An operator slides an optical head along a bridge by hand and needs to read its rough place through a magnifier with a hairline; a micrometer stop does the fine setting. The scale lies on the front face of an aluminium bar 35 mm high, which has two M3 threads 452 mm apart, 25 mm above the bar's lower edge. Measured from midway between those threads, the hairline travels from 102 mm left to 78 mm right. Readings to about 2 mm are enough, by lamp light, in a room where oily hands touch the scale. Two a year.

Stainless steel 304, 1.5 mm thick, stays bright under oily fingers and needs no coating. The strip is 466 × 20 mm. Its top edge comes flush with the bar's, so the marks lie where the lens looks.

Marks every 5 mm let the eye judge 2 mm. They are 0.3 mm wide and 0.3 mm deep, and alternately 9 and 5 mm long, so each long one counts 10 mm. There are 89 of them over 440 mm, well past both ends of the hairline's path; more marks cost only laser time.

The long marks all look alike. With marks alone the operator could judge 2 mm between them but couldn't tell which mark he is at without counting from an end. So figures 3 mm high are engraved 1 mm below the long marks, from 110 mm left to 80 mm right of the middle. They count millimetres both ways from 0 at the mark 60 mm right, where the hairline stands when the head is over the rotary table's axis.

The same laser engraves the marks and figures and cuts the outline, in one setting, so marks and holes agree. Polishing afterwards takes off the burr. The holes are 3.8 mm for M3 screws, which leaves play to set the strip and lets the aluminium bar grow more than the steel. The corners are rounded to 1 mm for the hand.

The model, in CadQuery:

```python
"""Radius scale."""

import cadquery as cq

CLEARANCE = {3: 3.4, 4: 4.5, 5: 5.5, 6: 6.6, 8: 9, 10: 11}  # ISO 273

RULE = (466, 20, 1.5)
RULE_SCREWS = [(-452 / 2, 0), (452 / 2, 0)]
RULE_STEP, RULE_TICKS, TICK_W, TICK_DEPTH, TICK_LENGTHS = 5, 89, 0.3, 0.3, (9, 5)
RULE_MARKS = [RULE_STEP * (k - RULE_TICKS // 2) for k in range(RULE_TICKS)]
FIGURE_MARKS, FIGURE_ZERO, FIGURE_TOP = range(-110, 81, 10), 60, -1  # at 0 the head is over the table's axis
FIGURE_TYPE = 4.2  # type size; its figures stand 3 high


def figure(x):
    """The figure at x, centred on its mark and hanging from FIGURE_TOP."""
    text = cq.Workplane("XY").text(
        str(abs(x - FIGURE_ZERO)), FIGURE_TYPE, TICK_DEPTH, combine=False
    )
    box = cq.Compound.makeCompound(text.faces("<Z").vals()).BoundingBox()
    return text.translate((x - box.center.x, FIGURE_TOP - box.ymax, RULE[2] - TICK_DEPTH))


radius_scale = (
    cq.Workplane("XY")
    .box(*RULE, centered=(True, True, False))
    .edges("|Z")
    .fillet(1)  # its corners are eased
    .faces(">Z")
    .workplane(origin=(0, 0, 0))
    .pushPoints(RULE_SCREWS)
    .hole(CLEARANCE[3] + 0.4)
)

for first, length in enumerate(TICK_LENGTHS):
    radius_scale = (
        radius_scale.faces(">Z")
        .workplane(origin=(0, 0, 0))
        .pushPoints([(x, RULE[1] / 2 - 1 - length / 2) for x in RULE_MARKS[first::2]])
        .rect(TICK_W, length)
        .cutBlind(-TICK_DEPTH)
    )

figures = cq.Workplane("XY")
for x in FIGURE_MARKS:
    figures = figures.add(figure(x))

result = radius_scale.cut(figures)
```
